In a swimming robot's flooded stern, two micro servos lie in a metal cradle. This part keeps them down and holds their front lugs; ten are needed a year. Datum: the middle plane and the servos' shaft axis, y forward, z up. The tops of the cases are at z 7.6, between x 2.5 and 32 on each side, up to y 23.4. The cradle's two pillars also end at z 7.6; they fill x 9.5 to 20.2 and y 23.6 to 31, with M2.5 threads at (±14.5, 27.3).

The lugs' inner faces are at x ±25.5, with holes for M2 screws at y 26.4, z 0. The finished tail slides forward through an opening in the hull's rear wall at y 17, which is 65.6 mm wide there and reaches up to z 13.9. A stalled servo puts 9.5 N on its lug.

The bar sits on the pillars and reaches back over the cases. Since both are at z 7.6, one flat underside serves them. It is 65 mm wide, 0.3 mm clear of the opening on each side.

Ahead of the opening it is only a 2 mm web. With 2.5 mm screw heads on top it reaches z 12.1 and slides under the opening's edge. Behind that, a 6 x 6 mm step stiffens it across the servos.

Two tabs, 5 mm thick, hang beside the pillars with 0.3 mm of play and end flush with the lugs. They are tapped M2 right through, which is plenty for 9.5 N. Chamfers of 0.6 mm at their lower ends guide them past the pillars.

I mill it from 6061: small threads that are undone for service last better in metal than in a print. That holds in the flooded stern only if water stays out of them, as stainless screws make wet aluminium corrode and seize. So the screws go in with a thread locker that suits plastics, fresh each time. Seat, tabs and outline are cut from below, then the step from above, and the tabs are drilled in a jig.

The model, in build123d:

```python
"""Cross bar. Keeps both flap servos down in the cradle; its web lies under the hull's back, and its tabs are tapped for their front lugs.
Drawn in the whole robot's coordinates: the servos' shaft axis, the brief's datum, lies at y 80, z 16 here."""

from build123d import *

SIDES = (-1, 1)  # left, right
AXIS_Z = 16  # height of the servos' shaft axis above the hull's belly
FLAP_Y = 80
TRANSOM_Y = 97
CLEAR_D = 2.9
MICRO = (31, 15.2, 29.5)
MICRO_LUG = (42.5, 9, 2, 23)
MICRO_HOLES = 37
MICRO_X = 2.5
MICRO_Y = FLAP_Y - MICRO[1] / 2 + MICRO[0] / 2
MICRO_LUG_X = MICRO_X + MICRO_LUG[3]
FRONT_LUG_Y = MICRO_Y + MICRO_HOLES / 2
BAR_Z = AXIS_Z + MICRO[1] / 2
CRADLE_Y1 = 111
CHEEK_L = 6.6
PILLAR_Y = TRANSOM_Y + CHEEK_L
BAR_SCREWS = [(s * 14.5, 107.3) for s in SIDES]
BAR_W, BAR_SIZE, BAR_WEB, BAR_CHAMFER = 65, 6, 2, 0.4
TAB_T, TAB_Z, TAB_LEAD_IN = 5, AXIS_Z - 4, 0.6  # two tabs under the cross bar straddle the pillars and take the servos' front lugs
TAB_X = MICRO_LUG_X - TAB_T  # a tab's inner face
FRONT_LUGS = [(s * MICRO_LUG_X, FRONT_LUG_Y, AXIS_Z) for s in SIDES]


def slab(x, y, z, mode=Mode.ADD):
    """A box between these pairs of limits."""
    with Locations((sum(x) / 2, sum(y) / 2, sum(z) / 2)):
        Box(abs(x[1] - x[0]), abs(y[1] - y[0]), abs(z[1] - z[0]), mode=mode)


def facing(origin, way, x_dir=None):
    """A place whose Z points this way."""
    return Location(Plane(origin, x_dir=x_dir, z_dir=way))


with BuildPart() as bar:
    slab((-BAR_W / 2, BAR_W / 2), (TRANSOM_Y - BAR_SIZE, CRADLE_Y1), (BAR_Z, BAR_Z + BAR_WEB))
    slab((-BAR_W / 2, BAR_W / 2), (TRANSOM_Y - BAR_SIZE, TRANSOM_Y), (BAR_Z, BAR_Z + BAR_SIZE))
    chamfer(bar.edges().group_by(Axis.Z)[-1], BAR_CHAMFER)
    for side in SIDES:
        slab((side * TAB_X, side * MICRO_LUG_X), (PILLAR_Y, CRADLE_Y1), (TAB_Z, BAR_Z))
    chamfer(bar.edges().group_by(Axis.Z)[0], TAB_LEAD_IN)
    with Locations(*BAR_SCREWS):
        Hole(CLEAR_D / 2)
    with Locations(*[facing(at, (s, 0, 0)) for s, at in zip(SIDES, FRONT_LUGS)]):
        Hole(1, TAB_T)

result = bar.part
```
